We need a round foot for a small desktop robot. Two lie flat under it, and pupils also use them upright as vehicle wheels. A rubber tyre, 10 mm wide and 72 mm across, is stretched round the part. The tyre's bore has the form of a 36-tooth gear, module 1.5, 20 degrees.

Measured from the wheel's axis, a block above presses one square stud into it at 5 mm in both directions. The stud is 6.45 mm wide and 8 mm long. In other builds, studs come from either face on a 10 mm grid, at 5 and 15 mm to each side of the axis. As the robot starts to tip, one foot carries all its weight, 5.5 N. Use is indoors. We need 40,000 a year.

The tyre's bore settles the outside: a 36-tooth gear, 57 mm over its tips and 10 mm thick, so that the tyre can't slip round. I mould it in ABS, which is springy enough for sockets that grip.

The grid offers sixteen places. The four at the corners would reach 25.7 mm from the axis, through the rim, so I keep the other twelve. Each is a cell open at one face, with pairs of ribs that hold the stud, and a 6.4 mm window in its floor for studs from the closed side.

The load is small, so walls follow the moulding: a 1.4 floor, 1.0 webs between cells and about 1.6 of rim under the teeth. Pockets round the cross of cells, inside the rim, keep the section even. All of it draws straight out, without slides. A single pocket all round would be only 0.5 mm wide at its mouth and 0.3 at its floor at the cross's eight outer corners, 8.6 deep, and steel that thin breaks in the mould. So the side walls of the cross's four arms run on to the rim, 1.0 thick, and part the pocket into eight; the steel beside them is at least 0.8. The sprue sits in the middle of the closed face, so the melt reaches the teeth evenly.

The model, in CadQuery:

```python
"""Wheel. A spur gear with twelve sockets; its closed face is z = 0. Under the robot it lies the other way up, with the closed face on top."""

import math
import cadquery as cq

PITCH = 10
HALF = PITCH / 2
CUBE = 2 * PITCH
FLOOR = 1.4
WEB = 1.0
RIB = 1.0
DRAFT = 0.55
SOCKET, LEAD_IN = 6.4, 0.3
MOUTH = SOCKET + 0.06
LAND = 2.8                      # the root of a stud and the foot of a cell are straight for this length
CELL_RIBS = 3.6                 # between the two ribs on each side of a cell, which keep a stud from twisting
WHEEL_MODULE, WHEEL_TEETH, WHEEL_RIM = 1.5, 36, 47
WHEEL_HOLE, WHEEL_HOLE_AT = 4.5, 20
BACKLASH = 0.15


def lean(height):
    """How far a drafted wall leans over this height."""
    return height * math.tan(math.radians(DRAFT))


def drafted(places, long, wide, z0, z1, angle=DRAFT):
    """Rectangles at height z0, drawn to z1 and narrowing on the way."""
    return (
        cq.Workplane("XY", origin=(0, 0, z0))
        .pushPoints(places)
        .rect(long, wide)
        .extrude(z1 - z0, taper=angle)
    )


def with_quarter_turn(body):
    return body.union(body.rotate((0, 0, 0), (0, 0, 1), 90))


def cell(width, depth):
    """One square of an open face, mouth at z = 0; two ribs on each side grip a stud that comes from either face."""
    land = LAND - depth
    grow = 2 * lean(-land)
    at = MOUTH / 2 + 1
    places = [(x, y) for x in (-at, at) for y in (-CELL_RIBS / 2, CELL_RIBS / 2)]
    # the ribs are thickest at the foot
    ribs = with_quarter_turn(drafted(places, 2 + grow, RIB + grow, land, 0))
    return (
        drafted([(0, 0)], width, width, 0, land)
        .cut(ribs)
        .faces("<Z").wires().toPending()
        .extrude(-LAND)
        .union(drafted([(0, 0)], SOCKET + 2 * LEAD_IN, SOCKET + 2 * LEAD_IN, 0, -LEAD_IN, 45))
    )


def gear(module, teeth, backlash=BACKLASH):
    """Involute teeth of 20 degrees, the first centred on +x."""
    angle = math.radians(20)
    pitch = module * teeth / 2
    base, tip, root = pitch * math.cos(angle), pitch + module, pitch - module * 1.25

    def involute(r):
        t = math.acos(min(base / r, 1))
        return math.tan(t) - t

    def half(r):
        return (math.pi / 2 - backlash / 2) / teeth + involute(pitch) - involute(r)

    def flank(r):
        return cq.Vector(r * math.cos(half(r)), r * math.sin(half(r)), 0)

    # a tooth is radial below the base circle and rounded above it
    low, high = root - module / 2, flank(tip).x
    slope = math.tan(half(root))
    tooth = (
        cq.Workplane("XY", origin=(0, 0, PITCH))
        .polyline([(low, -low * slope), (high, -high * slope), (high, high * slope), (low, low * slope)])
        .close()
        .extrude(-PITCH, taper=DRAFT)
    )
    arc = cq.Edge.makeThreePointArc(flank(base), flank((base + tip) / 2), flank(tip))
    center, radius = arc.arcCenter(), arc.radius()
    for side in (-1, 1):
        tooth = tooth.intersect(
            cq.Workplane(
                obj=cq.Solid.makeCone(
                    radius - lean(PITCH), radius, PITCH, cq.Vector(center.x, side * center.y, 0)
                )
            )
        )

    # the flats between the teeth are the sides of a polygon
    flat = root * math.cos(math.pi / teeth - half(root))
    corner = math.cos(math.pi / teeth)
    core = (
        cq.Workplane("XY")
        .polygon(teeth, 2 * (flat - lean(PITCH)) / corner)
        .workplane(offset=PITCH)
        .polygon(teeth, 2 * flat / corner)
        .loft(ruled=True)
    )
    ring = (
        cq.Workplane("XY")
        .polarArray(0, 0, 360, teeth)
        .eachpoint(lambda loc: tooth.val().moved(loc), True)
    )
    return core.union(ring)


WHEEL_SOCKETS = [(x, y) for x in range(-15, 20, PITCH) for y in range(-15, 20, PITCH) if abs(x * y) < 225]

# pockets between the arms and the rim
deep = PITCH - FLOOR
grow = 2 * lean(deep)
arms = drafted([(0, 0)], 4 * PITCH + WEB + grow, CUBE + WEB + grow, FLOOR, PITCH)
# the arms' side walls run on to the rim; a gap at their corners would need too thin a steel in the mould
walls = drafted([(-PITCH, 0), (PITCH, 0)], WEB + grow, WHEEL_RIM + grow, FLOOR, PITCH)
between = cq.Workplane(
    obj=cq.Solid.makeCone(WHEEL_RIM / 2 - lean(deep), WHEEL_RIM / 2, deep, cq.Vector(0, 0, FLOOR))
).cut(with_quarter_turn(arms.union(walls)))

socket = cell(PITCH - WEB, deep)
cells = (
    cq.Workplane("XY", origin=(0, 0, PITCH))
    .pushPoints(WHEEL_SOCKETS)
    .eachpoint(lambda loc: socket.val().moved(loc), True)
)

windows = (
    cq.Workplane("XY")
    .pushPoints(WHEEL_SOCKETS)
    .rect(SOCKET, SOCKET)
    .extrude(FLOOR)
    .union(drafted(WHEEL_SOCKETS, SOCKET + 2 * LEAD_IN, SOCKET + 2 * LEAD_IN, 0, LEAD_IN, 45))
)

holes = (
    cq.Workplane("XY")
    .polarArray(WHEEL_HOLE_AT, 45, 360, 4)
    .circle(WHEEL_HOLE / 2)
    .extrude(FLOOR)
)

wheel = gear(WHEEL_MODULE, WHEEL_TEETH).cut(cells).cut(between).cut(windows).cut(holes)

result = wheel
```
